This pin joins a plastic door to a plastic box outdoors; two per box make 40,000 a year. From the outer face of the hinge, its 4.2 mm bore runs through a 21.5 mm box eye, a 0.9 mm gap, a 29.85 mm door knuckle, a 0.25 mm gap and a second box eye, and ends blind at 69.75 mm. The pin goes in from the outer end, must not stand out or creep out whichever way the box is held, and has to come out again for repair. A hand may press down with 100 N near the open door's free edge, 184.5 mm from the hinge axis. The two hinges are 127 mm apart, so each pin carries about 145 N across its axis.

The blind end already stops the pin one way, so only the outward path needs closing. A DIN 6799 E-clip in the 0.9 mm gap does that. It is 0.6 mm thick, and it can be pulled off again.

The groove's centre therefore lies 21.95 mm from the outer end, in the middle of the gap. It is 0.65 mm wide, with a 3.2 mm core.

The pin is 304 wire, 4 mm thick, which turns freely in the bore and does not rust. It is 69 mm long, so it sits flush outside with 0.75 mm to spare at the blind end. A cold header cuts and points it, and the groove is rolled. The 0.5 mm chamfers lead it through the eyes.

The load shears the pin at both gaps. At the groove that is 73 N on 8 mm², about 9 MPa.

The part in FreeCAD (millimetres):

```python
"""Hinge pin."""

import FreeCAD as App
import Part
from FreeCAD import Vector

PIN_D = 4
PIN_POINT = 0.5
RING_BORE = 3.2
GROOVE_W = 0.65
RING_GAP = 0.9
HINGE_L, KNUCKLE_L, HINGE_END = 74, 31, 4
HINGE_PIN_L = HINGE_L - HINGE_END - 1
HINGE_PIN = (HINGE_PIN_L, (HINGE_L - KNUCKLE_L + RING_GAP) / 2)


def make_pin(length, groove):
    """Z = 0 is the middle of the groove; the outer end is at +Z."""
    pin = Part.makeCylinder(PIN_D / 2, length, Vector(0, 0, groove - length))
    ends = [e for e in pin.Edges if isinstance(e.Curve, Part.Circle)]
    pin = pin.makeChamfer(PIN_POINT, ends)

    base = Vector(0, 0, -GROOVE_W / 2)
    ring = Part.makeCylinder(PIN_D, GROOVE_W, base).cut(
        Part.makeCylinder(RING_BORE / 2, GROOVE_W, base))
    return pin.cut(ring)


result = make_pin(*HINGE_PIN)
Part.show(result)
```
